We need a connecting link between the front and rear leg on each side of a walking toy, 6,000 a year. The two pins are 33 mm apart, each a 4 mm barrel with 8.6 mm flat heads. On each barrel the leg and a spacer leave you at least 2.5 mm of length.

The link swings about its front pin by some 16° at 90 strokes a minute, pushing and pulling with up to 4 N. A crank disc of 11.4 mm diameter turns 1 mm outboard of the link's face. Its centre comes within 8.8 mm of the front pin, so the two overlap in side view: keep that face flat, with nothing standing out of it. Summer sun and dust, no oil.

A flat bar is the right form here, because the crank disc passes only 1 mm from its outer face. Laser-cut 2 mm acrylic gives that, and 2.2 mm sheet still has 0.3 mm of side play on the barrels.

The holes are 4.2 mm, 33 mm apart, for free turning on 4 mm barrels without oil. The bar is 8.4 mm wide, so about 2 mm of material is left on each side of a hole. At 4 N that section sees 4 / (2 × 4.2) = 0.5 MPa. The pins' 8.6 mm heads cover the width and keep the bar from slipping off.

The front end is a half round about its pin. Behind the rear pin a tail runs on for 8 mm and tapers to 5 mm, with rounded corners.

The model, in OpenSCAD:

```openscad
// Link. Along x from the front pin; its tail runs on past the rear pin.

$fn = 96;

SHEET = 2;  // all plates
LEG_TOP_CORNER = 1.5;
LINK_L = 33;  // the tops of a side's two legs stay 3.1 apart, and 1 with all play taken up
LINK_TAIL = 8;
LINK_W = 8.4;
LINK_TAIL_W = 5;
POST_HOLE = 4.2;

eps = 0.01;
half = LINK_W / 2;
end = LINK_L + LINK_TAIL;
taper = atan((half - LINK_TAIL_W / 2) / LINK_TAIL);  // slope of the tail's edges
bend = 2 * LINK_W;  // radius where the tail starts to narrow
bend_steps = 8;

// The rounded bend and end corner on the +y edge of the tail.
module tail_edge() {
    polygon([for (i = [0 : bend_steps])
        let (a = taper * i / bend_steps)
        [LINK_L - bend * tan(taper / 2) + bend * sin(a),
         half - bend + bend * cos(a)]]);
    translate([end - LEG_TOP_CORNER,
               LINK_TAIL_W / 2 - LEG_TOP_CORNER * tan((90 - taper) / 2)])
        circle(r = LEG_TOP_CORNER);
}

module side() {
    hull() {
        circle(r = half);
        tail_edge();
        mirror([0, 1, 0]) tail_edge();
    }
}

difference() {
    linear_extrude(height = SHEET) side();
    for (x = [0, LINK_L])
        translate([x, 0, -eps])
            cylinder(h = SHEET + 2 * eps, d = POST_HOLE);
}
```
